The dial of an adjustable hand pipette ends in this gear, which turns a 9-tooth pinion (module 0.375, shifted +0.45) four times as fast for the digit counter, and gives the click and the lock 50 positions a turn. Heights are from its lower face: a knurled 5 mm arbor reaches 2 mm in and drives it; a 3 mm hexagonal rod slides through, with a 6 mm clip that comes down to 3.1 mm; the pinion, on a tall 1.2 mm axle 8.4 mm off centre, ends at 2.05 mm and must not climb; two 0.4 mm thick spring noses act at 3.2 mm; the lock's teeth drop in from above, down to 2.2 mm; a 10.1 mm journal runs from 5.2 to 8.2 mm; and a screw's 8.5 mm collar lands at 9.9 mm. Locked, it holds 0.3 N·m; it is steamed at 121 °C, and 60,000 are needed a year.

Counter, click, lock, bearing and end stop all meet here, so I stack them in one moulding. PEEK takes the steam and runs dry in the journal and against steel noses.

The lower 2.2 mm has 36 teeth of module 0.375, shifted -0.45 to suit the pinion. Above them stand 50 V teeth at 7.5 mm radius. They overhang the pinion and keep it down, yet clear the axle by 0.3 mm. Their upper ends run out in points over 0.7 mm, so that the lock finds a gap.

At 0.3 N·m the lock pushes with 300 / 7.5 = 40 N. Shared by seven teeth, each 0.73 mm thick at the root and engaged over 1.5 mm, that is about 5 MPa of shear.

The 10 mm hub turns in the journal, and its end takes the screw's collar. Its 6.6 mm pocket ends 0.2 mm below the clip's lowest point. The 4.92 mm bore presses on the arbor's knurl. The mould parts between the two sets of teeth.

The model, in FreeCAD:

```python
"""Drive gear."""

import math
import FreeCAD as App
import Part
from FreeCAD import Vector

DRAFT = 0.6
PLAY, GRIP = 0.1, 0.08  # running and press fits in the mouldings
LEAD = 0.8
TURNS = 18
SPARE = 0.5
FLANGE_Z = 181
JOURNAL_D = 10.1
JOURNAL_L = 3
CLIP_D = 6
PASS_D = 3.7
UPPER_STOP_Z = 200.5
LOW_STOP_Z = UPPER_STOP_Z - (TURNS + SPARE) * LEAD
DRIVE_M = 0.375
DRIVE_TEETH = 36
DRIVE_SHIFT = 0.45
THINNING = 0.08
ARBOR_D = 5
KNURL_L = 2
DRIVE_Z, LOCK_Z = 175.8, 178
CLICKS, LOCK_R, LOCK_DEEP, LOCK_LEAD = 50, 7.5, 0.55, 0.7  # V teeth for click and lock, one for each 0.2 µL


def polar(r, angle, z=0):
    return Vector(r * math.cos(math.radians(angle)), r * math.sin(math.radians(angle)), z)


def gear(module, count, first, z0, z1, shift=0, addendum=1, thinning=THINNING):
    """Involute teeth of 20 degrees, thinned for backlash, counted from the angle `first`."""
    pressure, pitch = math.radians(20), module * count / 2
    base, tip, root = pitch * math.cos(pressure), pitch + (addendum + shift) * module, pitch - (1.25 - shift) * module

    def flank(r):
        """Half the angle of a tooth at radius r."""
        lean = math.acos(min(1, base / r))
        half = (math.pi / 2 + 2 * shift * math.tan(pressure) - thinning) / count
        return math.degrees(half + math.tan(pressure) - pressure - math.tan(lean) + lean)

    # below the base circle the flanks run parallel down to the root
    foot = math.degrees(math.asin(base * math.sin(math.radians(flank(base))) / root))
    middle = (base + tip) / 2
    step = 360 / count
    edges = []
    for k in range(count):
        a = first + k * step
        start, end = polar(root, a - foot, z0), polar(root, a + foot, z0)
        low_1, low_2 = polar(base, a - flank(base), z0), polar(base, a + flank(base), z0)
        tip_1, tip_2 = polar(tip, a - flank(tip), z0), polar(tip, a + flank(tip), z0)
        edges += [
            Part.LineSegment(start, low_1).toShape(),
            Part.Arc(low_1, polar(middle, a - flank(middle), z0), tip_1).toShape(),
            Part.LineSegment(tip_1, tip_2).toShape(),
            Part.Arc(tip_2, polar(middle, a + flank(middle), z0), low_2).toShape(),
            Part.LineSegment(low_2, end).toShape(),
            Part.Arc(end, polar(root, a + step / 2, z0), polar(root, a + step - foot, z0)).toShape(),
        ]
    return Part.Face(Part.Wire(edges)).extrude(Vector(0, 0, z1 - z0))


def serrations(*levels):
    """The ring of V teeth through (height, growth of its radius) pairs."""
    tooth = ((LOCK_R - LOCK_DEEP, -0.08), (LOCK_R - LOCK_DEEP, 0.08), (LOCK_R, 0.45), (LOCK_R, 0.55))  # radius, share of a pitch
    sections = []
    for z, more in levels:
        points = [polar(r * (1 + more / LOCK_R), 90 + 360 * (k + share) / CLICKS, z) for k in range(CLICKS) for r, share in tooth]
        sections.append(Part.makePolygon(points + points[:1]))
    return Part.makeLoft(sections, True, True)


low, high, top, hub_r = LOCK_Z - DRIVE_Z, FLANGE_Z - PLAY - DRIVE_Z, LOW_STOP_Z - DRIVE_Z, (JOURNAL_D - PLAY) / 2

drive = gear(DRIVE_M, DRIVE_TEETH, 90 + 180 / DRIVE_TEETH, 0, low, shift=-DRIVE_SHIFT)
drive = drive.fuse(serrations((low, 0), (high - LOCK_LEAD, 0), (high, -LOCK_DEEP)))

journal = Part.makeCylinder(hub_r, JOURNAL_L, Vector(0, 0, high))
nose = Part.makeCone(hub_r, hub_r - 0.5, top - high - JOURNAL_L, Vector(0, 0, high + JOURNAL_L))  # the volume screw lands on it, under 20 µL
drive = drive.fuse(journal).fuse(nose)

clip_r, clip_z = (CLIP_D + 0.6) / 2, KNURL_L + 0.9
clip_l = top - clip_z
drive = drive.cut(Part.makeCone(clip_r - clip_l * math.tan(math.radians(DRAFT)), clip_r, clip_l, Vector(0, 0, clip_z)))
drive = drive.cut(Part.makeCylinder(PASS_D / 2, top))
drive = drive.cut(Part.makeCylinder((ARBOR_D - GRIP) / 2, KNURL_L))

result = drive.removeSplitter()
Part.show(result)
```
